This is the outer, folding length of a drone's spray boom, one on each side. It holds a nozzle just outside the rotor discs and should weigh next to nothing, because every gram comes off the payload.

Its inner end goes into a socket with a 20.1 mm bore, 25 mm deep. A 3 mm pin crosses that socket level, 12 mm from its floor. The nozzle hangs from a split ring with a 20.1 mm bore, 20 mm wide, centred 294 mm from the floor. A 6 mm hose is tied along the outside. The open end gets a soft push-in plug.

Nozzle and ring weigh under 100 g. The real load is a hand on the nozzle, 20 N. Chemicals and washing every day; 4,000 pieces a year.

Socket and ring both call for a 20 mm round, and low mass calls for a thin tube. I take drawn 6061-T6, saw it, drill it in a jig and anodise it against the chemicals.

The hand's 20 N acts 269 mm beyond the socket's mouth, so the tube sees 5.4 N m there. With an 18.6 mm bore the wall is 0.7 mm and the section modulus 198 mm³, which makes 27 MPa. That is low for this alloy, and the tube weighs only about 35 g.

A length of 308 mm carries the ring's full width and leaves 4 mm beyond it. The only hole is for the 3 mm pin, 12 mm from the inner end. It lies inside the bonded socket, where the tube is supported. The ring clamps on plain tube, so nothing weakens the span between.

CAD program (CadQuery, mm):

```python
"""Outer boom."""

import cadquery as cq

TUBE_D = 20
BOOM_BORE = 18.6
BOOM_OUTER_L = 308
FERRULE_PIN = 12
FERRULE_PIN_D = 3

tube = cq.Workplane("YZ").circle(TUBE_D / 2).circle(BOOM_BORE / 2).extrude(BOOM_OUTER_L)
pin_hole = (
    cq.Workplane("XZ")
    .center(FERRULE_PIN, 0)
    .circle(FERRULE_PIN_D / 2)
    .extrude(TUBE_D, both=True)
)

result = tube.cut(pin_hole)
```
